This is the lowest member of a tow tractor's welded frame, round a steered drive wheel that needs weight on it. Measured from the steering axis, the turning unit sweeps a radius of 145 mm at this level, and its motor passes 60 mm above the floor. Two 25 mm walls, with a 15 mm rib outside each 84 mm ahead, stand on the part at 52 mm above the floor, with inner faces 209 mm to each side, from 158 mm ahead to 196 mm behind; a 10 mm cross wall follows there, and an 8 mm floor plate, 438 mm wide, butts on 206 mm behind, flush on top. A plastic cover, not to be touched, begins 282 mm to each side and 199 mm ahead, with front corners cut by 70 mm at 45°; a socket bracket needs two M5 threads 167 mm ahead, 82 and 153 mm to the left. Keep 30 mm of ground clearance; 150 a year.

The part has to be heavy, flat and weldable, so I cut it by laser from 20 mm S235. Its top lies at 52 mm, which leaves 8 mm under the motor, and its underside at 32 mm.

The outline fills the cover's plan with about 3.5 mm to spare: 401 mm long and 557 mm wide, with bevelled and rounded front corners. A round hole of 320 mm lets the wheel unit turn with 15 mm of room. The narrowest land is 35 mm, in front of the hole. What remains weighs about 139,000 mm² × 20 mm × 7.85 g/cm³ = 22 kg, all of it close to the drive wheel, so no separate ballast is needed here.

The straight rear edge butts on the floor plate for a plain weld. The two M5 holes are drilled through and tapped 11 mm deep from the top, which is ample for a bracket screw.

The part in CadQuery (millimetres):

```python
"""Base plate. The nose points to -x and the steering axis is at x = 200, y = 0; z = 0 is the plate's underside, 32 above the floor."""

import math
import cadquery as cq

CORE = {3: 2.5, 4: 3.3, 5: 4.2, 6: 5, 8: 6.8, 10: 8.5, 12: 10.2}


def tan(a):
    return math.tan(math.radians(a))


def grid(xs, ys):
    return [(x, y) for x in xs for y in ys]


def mirrored(half):
    """A whole outline from its +y half."""
    return [(x, -y) for x, y in half] + half[::-1]


WALL, DRAFT = 3.5, 1.5
SKIRT, FRONT, HALF_W = 32, -3, 286  # the plastic cover, at its lower edge; the first is that edge's height above the floor
FRONT_CUT = 70
FRONT_R = 45
LUG_GAP = 3.5
STEER_X = 200
BASE_T = 20
RAIL_T = 10
WELL_R = 160
FLOOR_Z = SKIRT + BASE_T
CROSS_X = 396
RAIL_X = CROSS_X + RAIL_T
SOCKET_SCREWS = grid([33], (-153, -82))


def lean(z):
    """How far the cover's sides have drawn in at this height above the floor."""
    return (z - SKIRT) * tan(DRAFT)


def plan(inset, rear):
    """The cover's corners from above, so far inside its lower edge, cut off square at the rear."""
    shift, y = inset * tan(22.5), HALF_W - inset
    return mirrored([(FRONT + inset, HALF_W - FRONT_CUT - shift), (FRONT + FRONT_CUT + shift, y), (rear, y)])


SOCKET_TAP = 11

inset = WALL + LUG_GAP + lean(FLOOR_Z)
plate = (
    cq.Workplane("XY")
    .polyline(plan(inset, RAIL_X))
    .close()
    .extrude(BASE_T)
    .edges("|Z and (not >X)")
    .fillet(FRONT_R)
    .edges("|Z and >X")
    .fillet(8)
)
plate = (
    plate.faces(">Z")
    .workplane(origin=(0, 0, 0))
    .pushPoints([(STEER_X, 0)])
    .hole(2 * WELL_R)
)
plate = (
    plate.faces(">Z")
    .workplane(origin=(0, 0, 0))
    .pushPoints(SOCKET_SCREWS)
    .cboreHole(CORE[5], 5, SOCKET_TAP)
)

result = plate
```
